This part closes the gear housing of a robot's arm drive and carries two gearmotors on its far side. 160 a year.

Datum: the arm's axis and the joint face; angles from +x.

- Covers a greased room of radius 55, and one of radius 27 about the pinion's axis, 74 mm out at −18°.
- Housing: four M5 screws at radius 62 (22°, 135°, 215°, 298°); two 4 mm dowels at radius 62 (48°, 242°).
- Holds a 61813 bearing (65 × 85 × 10), flush with the joint face; 3.5 kN radial.
- Track gearmotor on the arm's axis: a 60 mm body that passes through, pilot 75 × 2.5, four M5 screws at ±27, ±41.
- Arm gearmotor on the pinion's axis: flange 72, pilot 40 × 10, six threads M5 on a 56 circle from 12°, a 6 mm pin at 42°; reaction 106 N m.
- Encoder head on the joint face: M3 at (±9, 48.5), 3 mm lead through a 5 mm hole at (0, 50).

Everything here depends on true positions: bearing, pinion axis and dowels must agree. One milled plate of 7075-T6 lets me bore them together.

The thickness follows from the stack on the arm's axis: 10 mm of bearing and 3 mm for the 75 mm pilot make 13. The step between the 85 and 75 bores leaves a 5 mm shoulder behind the bearing. Between the bearing's bore and the track gearmotor's threads 4 mm of metal remains.

The outline follows the two rooms, with radii of 58 and 36, and swells round each screw and dowel. The arm gearmotor's screws are countersunk from the joint face, so nothing stands up under the pinion. Its 40 mm pilot centres it, and the single pin, pressed into a reamed 5.98 mm hole, keys it against the 106 N m. The housing dowels have 0.03 mm of play here, so the plate lifts off by hand.

CAD program (FreeCAD, mm):

```python
"""Motor plate. z runs along the arm's axis from the robot's middle plane: the gearmotors' face is at z = 64, the joint face at z = 77.

"Drive" is the track gearmotor, "flipper" the arm gearmotor.
"""

import math
import FreeCAD as App
import Part
from FreeCAD import Vector

PLATE_Z = 64
HOUSING_Z = 77
BARREL_R = 58
EAR_R = 36
LUG_R, LUG_D, LUG_ANGLES, DOWEL_ANGLES = 62, 14, (22, 135, 215, 298), (48, 242)
OUTLINE_FILLET = 6.5
MODULE = 2
GEAR_TEETH = 52
PINION_TEETH = 22
PINION_ANGLE = -18
TAIL_BEARING_Z = 67
GEARHEAD_PCD = 56
DRIVE_SCREWS = (54, 82)
READ_HEAD_Y = 50
TAIL_BORE = 84.97
DOWEL_TIGHT = 0.02
DOWEL_PLAY = 0.03
PITCH = {3: 0.5, 4: 0.7, 5: 0.8, 6: 1, 8: 1.25, 12: 1.75}
CLEAR = {3: 3.4, 4: 4.5, 5: 5.5, 6: 6.6, 8: 9}
SINK, DRILL_POINT = 2.24, 118  # ISO 10642 head over thread size
Z = Vector(0, 0, 1)


def polar(r, angle, about=Vector(0, 0, 0)):
    return about + Vector(r * math.cos(math.radians(angle)), r * math.sin(math.radians(angle)), 0)


def circle_of(d, count, start=0, about=Vector(0, 0, 0)):
    return [polar(d / 2, start + 360 * k / count, about) for k in range(count)]


def corners_of(size):
    return [Vector(a * size[0] / 2, b * size[1] / 2, 0) for a in (-1, 1) for b in (-1, 1)]


def on(z, points):
    return [Vector(p.x, p.y, z) for p in points]


def drilled(d, depth, places):
    return [Part.makeCylinder(d / 2, depth, p, -Z) for p in places]


def tapped(d, depth, places, blind=True):
    """Threads at their outer diameter; a blind one has the deeper core drill below it."""
    tools = drilled(d, depth, places)
    if blind:
        core = round(d - PITCH[d] + 0.01, 1)
        core_depth = depth + 2.5 * PITCH[d]
        point = core / 2 / math.tan(math.radians(DRILL_POINT / 2))
        tools += drilled(core, core_depth, places)
        tools += [Part.makeCone(core / 2, 0, point, p - Z * core_depth, -Z) for p in places]
    return tools


def sunk(size, depth, places):
    r, head_r = CLEAR[size] / 2, round(SINK * size + 0.05, 1) / 2
    heads = [Part.makeCone(head_r, r, head_r - r, p, -Z) for p in places]
    return drilled(CLEAR[size], depth, places) + heads


def seat(d, mouth, floor, at=Vector(0, 0, 0), lead=0.5):
    """A bore with a lead-in chamfer at its mouth."""
    inward = Z * math.copysign(1, floor - mouth)
    start = at + Z * mouth
    return [Part.makeCylinder(d / 2, abs(floor - mouth), start, inward),
            Part.makeCone(d / 2 + lead, d / 2, lead, start, inward)]


PINION_AT = polar(MODULE * (GEAR_TEETH + PINION_TEETH) / 2, PINION_ANGLE)
LUGS, DOWELS = [polar(LUG_R, a) for a in LUG_ANGLES], [polar(LUG_R, a) for a in DOWEL_ANGLES]


def fillet_centre(first, second):
    """Centre of the fillet between two circles that follow each other counterclockwise."""
    (p, r), (q, s) = first, second
    r, s = r + OUTLINE_FILLET, s + OUTLINE_FILLET
    span = (q - p).Length
    along = (span ** 2 + r ** 2 - s ** 2) / (2 * span)
    u = (q - p) * (1 / span)
    return p + u * along + Vector(u.y, -u.x, 0) * math.sqrt(r ** 2 - along ** 2)


def corner_outline():
    """Barrel, ear and lugs, counterclockwise from the ear, with fillets between them."""
    circles = [(PINION_AT, EAR_R)]
    for angle in sorted(LUG_ANGLES + DOWEL_ANGLES):
        circles += [(polar(LUG_R, angle), LUG_D / 2), (Vector(0, 0, 0), BARREL_R)]
    circles.pop()  # the last lug runs straight into the ear
    following = circles[1:] + circles[:1]
    centres = [fillet_centre(a, b) for a, b in zip(circles, following)]

    edges = []
    for k, (p, r) in enumerate(circles):
        before, after = centres[k - 1] - p, centres[k] - p
        start = math.degrees(math.atan2(before.y, before.x))
        sweep = (math.degrees(math.atan2(after.y, after.x)) - start) % 360
        edges.append(Part.Arc(polar(r, start, p), polar(r, start + sweep / 2, p), polar(r, start + sweep, p)).toShape())

        c = centres[k]
        a = (p - c).normalize()
        b = (following[k][0] - c).normalize()
        middle = (a + b).normalize()
        edges.append(Part.Arc(*[c + v * OUTLINE_FILLET for v in (a, middle, b)]).toShape())
    return Part.Face(Part.Wire(edges))


GEARHEAD_PIN_ANGLE = PINION_ANGLE + 60  # the flipper gearhead is centred by its pilot and keyed by a diamond pin
GEARHEAD_SCREWS = circle_of(GEARHEAD_PCD, 6, PINION_ANGLE + 30, PINION_AT)
GEARHEAD_PIN = polar(GEARHEAD_PCD / 2, GEARHEAD_PIN_ANGLE, PINION_AT)
READ_HEAD_SCREWS = [Vector(s * 9, READ_HEAD_Y - 1.5, 0) for s in (-1, 1)]
PLATE_T = HOUSING_Z - PLATE_Z
MOTOR_PLATE_HOLES = [*drilled(CLEAR[5], PLATE_T, on(HOUSING_Z, LUGS)),
                     *drilled(4 + DOWEL_PLAY, PLATE_T, on(HOUSING_Z, DOWELS)),
                     *sunk(5, PLATE_T, on(HOUSING_Z, GEARHEAD_SCREWS)),
                     *drilled(6 - DOWEL_TIGHT, PLATE_T, on(HOUSING_Z, [GEARHEAD_PIN])),
                     *tapped(5, PLATE_T, on(HOUSING_Z, corners_of(DRIVE_SCREWS)), False),
                     *tapped(3, 7, on(HOUSING_Z, READ_HEAD_SCREWS)),
                     *drilled(5, PLATE_T, [Vector(0, READ_HEAD_Y, HOUSING_Z)])]

plate = corner_outline().translated(Z * PLATE_Z).extrude(Z * PLATE_T)
seats = [*seat(TAIL_BORE, HOUSING_Z, TAIL_BEARING_Z),
         *seat(75, PLATE_Z, TAIL_BEARING_Z),  # pilot of the drive gearhead
         *seat(40, PLATE_Z, HOUSING_Z, PINION_AT)]  # pilot of the flipper gearhead
for tool in seats + MOTOR_PLATE_HOLES:
    plate = plate.cut(tool)

result = plate.removeSplitter()
Part.show(result)
```
